At each end of a toy solar rover's axle, a gear must pass the drive to two idlers; a child fits it by hand. Measured from the rover's centre plane, the steel axle, a hexagon 1.8 mm across flats, ends at 26.0 mm. The idlers (module 0.8, 10 teeth, profile shift +0.1) sit 7.3 mm off the axis on opposite sides, from 23.1 to 25.9. Inboard, a rocking bogie has its face at 22.9 and is kept on by a hollow split peg of 4.0 mm bore that ends at 22.0; if each half of that peg can close by 0.3 mm, the bogie comes off. The tyres leave a radius of 5.7 mm round the axis. The gear turns at 81 rpm in full sun and carries up to 5.9 mN m. We need 200,000 a year.

The gear has 8 teeth of module 0.8 with a shift of +0.1, which suits the 7.3 mm centres. At 5.9 mN m the teeth carry 5.9 / 3.2 = 1.8 N, little enough for injection-moulded ABS.

A hexagonal socket 5.8 mm deep takes the torque by its shape, and three crush ribs hold the gear endwise. The axle bottoms against a 1 mm floor, so the axle's length sets the position and not the child's thumb. The teeth then start at 23.1, 0.2 mm clear of the bogie.

A 3.7 mm boss reaches into the split peg and leaves 0.15 mm a side. The peg's halves cannot close by the 0.3 mm that would free the bogie.

Outside, a 10.4 mm cap with four ribs gives fingers a hold. The mould parts under this cap, and the teeth narrow by 0.6° away from it.

The part in CadQuery (millimetres):

```python
"""Output pinion. Pressed on until the axle bottoms in it: the axle's length sets its own end play between the bogies.

Z points out of the rover, and z = 0 lies 23.0 mm from its centre plane.
"""

import math
import cadquery as cq

FINE_DRAFT = 0.6
PLAY = 0.2  # on the diameter of a running peg
END_PLAY = 0.1
CRUSH, RIB_ROOM, RIB_D = 0.07, 0.08, 0.5  # press fits are free bores with ribs, which crush and spare the hub
LEAD = 0.3
COARSE = 0.8
PRESSURE_ANGLE = 20
THINNING = 0.08  # each tooth, for backlash
OUTPUT = (COARSE, 8, 0.1)
HEX_AF = 1.8
HEX_LENGTH = 52
PIVOT_BORE = 4
GEAR_OUT, GEAR_WIDTH = 23.1, 3
OUTPUT_CAP_D = 10.4


def sin(angle):
    return math.sin(math.radians(angle))


def cos(angle):
    return math.cos(math.radians(angle))


def tan(angle):
    return math.tan(math.radians(angle))


def polar(radius, angle):
    return (radius * cos(angle), radius * sin(angle))


def teeth(gear, z, thinning=THINNING, shrink=0, addendum=1, dedendum=1.25):
    """Involute teeth, the first along X; shrink moves the whole outline inward."""
    module, count, shift = gear
    pitch = module * count / 2
    base = pitch * cos(PRESSURE_ANGLE)
    tip, root = pitch + module * (addendum + shift) - shrink, pitch - module * (dedendum - shift) - shrink
    thickness = module * (math.pi / 2 + 2 * shift * tan(PRESSURE_ANGLE)) - thinning - 2 * shrink

    def involute(radius):
        angle = math.acos(min(base / radius, 1))
        return math.tan(angle) - angle

    def half(radius):
        return math.degrees(thickness / 2 / pitch + involute(pitch) - involute(radius))

    while math.radians(half(tip)) * tip < 0.15 * module:
        tip -= 0.01
    foot = base if base > root + 0.15 else root
    middle = (foot + tip) / 2
    wire = cq.Workplane("XY", origin=(0, 0, z))
    for k in range(count):
        turn = 360 * k / count
        start = polar(root, turn - half(foot))
        wire = wire.lineTo(*start) if k else wire.moveTo(*start)
        wire = (
            wire.lineTo(*polar(foot, turn - half(foot)))
            .threePointArc(polar(middle, turn - half(middle)), polar(tip, turn - half(tip)))
            .lineTo(*polar(tip, turn + half(tip)))
            .threePointArc(polar(middle, turn + half(middle)), polar(foot, turn + half(foot)))
            .lineTo(*polar(root, turn + half(foot)))
        )
    return wire.close().val()


def turned(points):
    """Revolves a profile of (radius, height) about Z."""
    return cq.Workplane("XZ").polyline(points).close().revolve(360, (0, 0, 0), (0, 1, 0))


radius, top = OUTPUT_CAP_D / 2, GEAR_WIDTH + END_PLAY

# teeth that narrow towards the rover by the draft
shrink = GEAR_WIDTH * tan(FINE_DRAFT)
pinion = cq.Workplane(obj=cq.Solid.makeLoft(
    [teeth(OUTPUT, top, THINNING / 2), teeth(OUTPUT, END_PLAY, THINNING / 2, shrink)], True))

# pivot post
post_end = -2.8
post_radius = (PIVOT_BORE - PLAY - 0.1) / 2
post_tip = post_radius - (END_PLAY - post_end) * tan(FINE_DRAFT)
pinion = pinion.union(turned([(0, END_PLAY), (post_radius, END_PLAY), (post_tip, post_end + LEAD),
                              (post_tip - LEAD, post_end), (0, post_end)]))

# cap
cap = (
    cq.Workplane("XZ")
    .moveTo(0, top)
    .lineTo(radius, top)
    .lineTo(radius, top + 0.7)
    .threePointArc((3.6, top + 1.6), (1.9, top + 2.1))
    .lineTo(0, top + 2.1)
    .close()
    .revolve(360, (0, 0, 0), (0, 1, 0))
)
pinion = pinion.union(cap)

for turn in (-1, 1):  # grip ribs
    for y in (-1.3, 1.3):
        rib = (
            cq.Workplane("XZ")
            .workplane(offset=y - 0.45)
            .polyline([(turn * 2.4, top), (turn * (radius - 0.3), top), (turn * (radius - 0.3), top + 1.7),
                       (turn * 2.4, top + 2.3)])
            .close()
            .extrude(0.9)
        )
        pinion = pinion.union(rib)

floor = HEX_LENGTH / 2 - GEAR_OUT + END_PLAY

# recess in the cap, with a lead-in
pinion = pinion.cut(turned([(0, top + 2.1), (1.5 + LEAD, top + 2.1), (1.5, top + 2.1 - LEAD),
                            (1.5, floor + 1), (0, floor + 1)]))

# a hexagonal hole that clears the axle, with three crush ribs that grip it
bore = (
    cq.Workplane("XY", origin=(0, 0, post_end))
    .polygon(6, (HEX_AF + RIB_ROOM) / cos(30))
    .extrude(floor - post_end)
)
crush_ribs = (
    cq.Workplane("XY", origin=(0, 0, post_end))
    .pushPoints([polar((HEX_AF + RIB_D - CRUSH) / 2, turn) for turn in (30, 150, 270)])
    .circle(RIB_D / 2)
    .extrude(floor - post_end)
)
pinion = pinion.cut(bore.cut(crush_ribs))

# lead-in for the axle
lead_radius = (HEX_AF - PLAY) / 2
pinion = pinion.cut(turned([(0, post_end), (lead_radius + 0.4, post_end), (lead_radius, post_end + 0.4),
                            (lead_radius, -2.35), (0, -2.35)]))

result = pinion
```
